- Spine of a flying toy's core: it keeps motor, fan and both end bearings in line while the core spins at 3,200 rpm.
- Datum: ball centre, z along the axis.
- A fixed 1.47 mm axle runs through it and must not be touched.
- Lower end stands on a bronze bush at z = −39.2. The upper bush's underside is at z = 39.7; in a landing the parts round it sink, and the spine must not drive that bush out.
- Seats along it: sleeve and cap bores of 3.04 mm, the motor stator's hub, also bored 3.04 mm and glued on, a fan boss of 2.92 mm that grips it, and two ball bearings of 3.00 mm bore that must slide on without load on the balls.
- A slanting fall of 1.5 m must not leave it bent.
- Every gram costs flying time. 200,000 a year.

All seats can share one diameter, so this is a plain tube: drawn stock, straightened, cut off, chamfered and ground centreless. Ground to 2.99 mm, it slides into the bearings with 0.01 mm play and is still 0.07 mm oversize in the fan's boss.

The bore of 2.2 mm leaves 0.36 mm round the axle and a wall of about 0.4 mm. Length is 77.8 mm, from the lower bush to 1.1 mm below the upper one; that gap takes up the sinking in a landing.

Aluminium weighs 0.7 g here, where steel would weigh 2 g. The section modulus is 1.86 mm³. With 7075-T6 at about 500 MPa the tube yields at some 930 N mm; 6061-T6 at 275 MPa would yield at 510 N mm. I expect a slanting fall to come between the two, which a drop test has to confirm. The 0.15 mm chamfers lead it into the press fit and the bearings.

CAD program (CadQuery, mm):

```python
"""Stator tube."""

import cadquery as cq

boss_z = 42
bush_h = 2
washer_t = 0.3
end_float = 0.5  # room for the mouldings' scatter and for a warm core
upper_bush_z = boss_z - washer_t - bush_h
lower_bush_z = -boss_z + washer_t + end_float
tube_d, tube_bore, tube_chamfer = 3, 2.2, 0.15
bearing_play = 0.01  # the tube is ground under size, so that the motor's bearings slide on and float
tube_ground_d = tube_d - bearing_play
tube_room = 1.1  # under the upper bush: in a landing the pod sinks on the fan's floor, and the tube must not drive the bush out
tube_z = (lower_bush_z + bush_h, upper_bush_z - tube_room)

result = (
    cq.Workplane("XY", origin=(0, 0, tube_z[0]))
    .circle(tube_ground_d / 2)
    .extrude(tube_z[1] - tube_z[0])
    .faces("<Z or >Z")
    .edges()
    .chamfer(tube_chamfer)
    .faces(">Z")
    .workplane()
    .hole(tube_bore)
)
```
